Each side table of a punch press is a 10 mm steel plate that overhangs a girder, and ribs under it carry the overhang. From the girder's outer face, which is 140 mm high and ends at the plate's underside, a rib has to reach an edge bar 498 mm away, 30 mm wide, 20 mm high and level with the girder at the top; three ribs stand 360 mm apart under each table. An operator may drop the end of a 79 kg sheet on the edge above a single rib, so count on 775 N at the bar's outer edge, on a table that also travels at up to 51 m/min; 360 ribs are needed a year.

This is a bracket loaded at its tip, so the bending moment grows toward the girder and the depth grows with it. I cut it by laser from 8 mm S235 plate, which welds easily to girder and edge bar and needs no other machining.

The top edge is straight, to lie under the table plate. The lower edge slopes from 20 mm depth at the edge bar, the bar's own height, to 110 mm at the girder, which leaves 30 mm of the girder's face below it.

With such a taper the highest stress is not at the root. It lies where the depth is 29 mm, 50 mm from the tip: 775 × (50 + 30) × 6 / (8 × 29²) = 55 N/mm², without any help from the table plate. At the girder it is 25 N/mm². A rib of full depth throughout would only add mass for the carriage to accelerate.

The part in FreeCAD (millimetres):

```python
"""Table rib."""

import FreeCAD as App
import Part
from FreeCAD import Vector

WIDTH = 2360
GIRDER_Y1 = 652

EDGE_Y = WIDTH / 2

reach = EDGE_Y - 30 - GIRDER_Y1
corners = [(0, -110), (reach, -20), (reach, 0), (0, 0)]
points = [Vector(-4, y, z) for y, z in corners]
profile = Part.Face(Part.makePolygon(points + points[:1]))

result = profile.extrude(Vector(8, 0, 0))
Part.show(result)
```
